A trailer hitch's ball head is bolted to an upright, which a horizontal post joins to the vehicle. The upright sets the ball's height. Datum: the lower head bolt at its lowest setting, z up.

- The head's two cheeks straddle it, 50.8 mm apart. Two 3/4 in bolts cross it, 63.5 mm apart.
- The bolts must move up by at least 90 mm in steps of 35 mm or less, and equally with the upright turned over.
- A 50 mm square post is welded to the front face, its axis at z = 133.5. Gussets 10 mm thick reach 100 mm below it and 30 mm above.
- At every setting a domed pin bears on the rear face 85 mm above the lower bolt, and a 5/8 in set bolt 15 mm below it.
- Worst load, turned over at the highest setting: 86 kN from the pin, held at the lower bolt.
- Outdoors, road salt. 10,000 a year.

The cheeks and the post both suit 50 mm square stock, so the upright is sawn from S355 bar, drilled, and powder coated after welding.

Holes at 31.75 mm, half the bolt spacing, let both bolts move one hole at a time. Six holes give four settings over 95 mm. They lie symmetrically, so turning the bar over gives four more. At 20 mm they clear the 19.05 mm bolts.

The bar runs 31.75 mm past each end hole, 222 mm in all. At the highest setting the domed pin still bears 10 mm inside the end.

At the lower bolt the moment is 86 kN × 0.085 m = 7.3 kNm. On the drilled section alone, with a modulus of about 19,300 mm³, that is 380 MPa, above the yield of 335. The long gusset backs the hole at that setting and shares the moment, so its weld matters.

The part in CadQuery (millimetres):

```python
"""Upright, z up from its lower end; the brief's datum is the centre of the lowest hole, at z = 31.75."""

import cadquery as cq

IN = 25.4
SHANK, SHANK_EDGE = 50, 3  # coated, it leaves 0.6 of play between the head's cheeks
HOLE_PITCH, HOLES, BOLT_HOLE = 1.25 * IN, 6, 20
UPRIGHT_LENGTH = (HOLES + 1) * HOLE_PITCH

upright = (
    cq.Workplane("XY")
    .box(SHANK, SHANK, UPRIGHT_LENGTH, centered=(True, True, False))
    .edges("|Z")
    .fillet(SHANK_EDGE)
    .faces("<Y")
    .workplane(centerOption="CenterOfBoundBox")
    .rarray(1, HOLE_PITCH, 1, HOLES)
    .hole(BOLT_HOLE)
)

result = upright
```
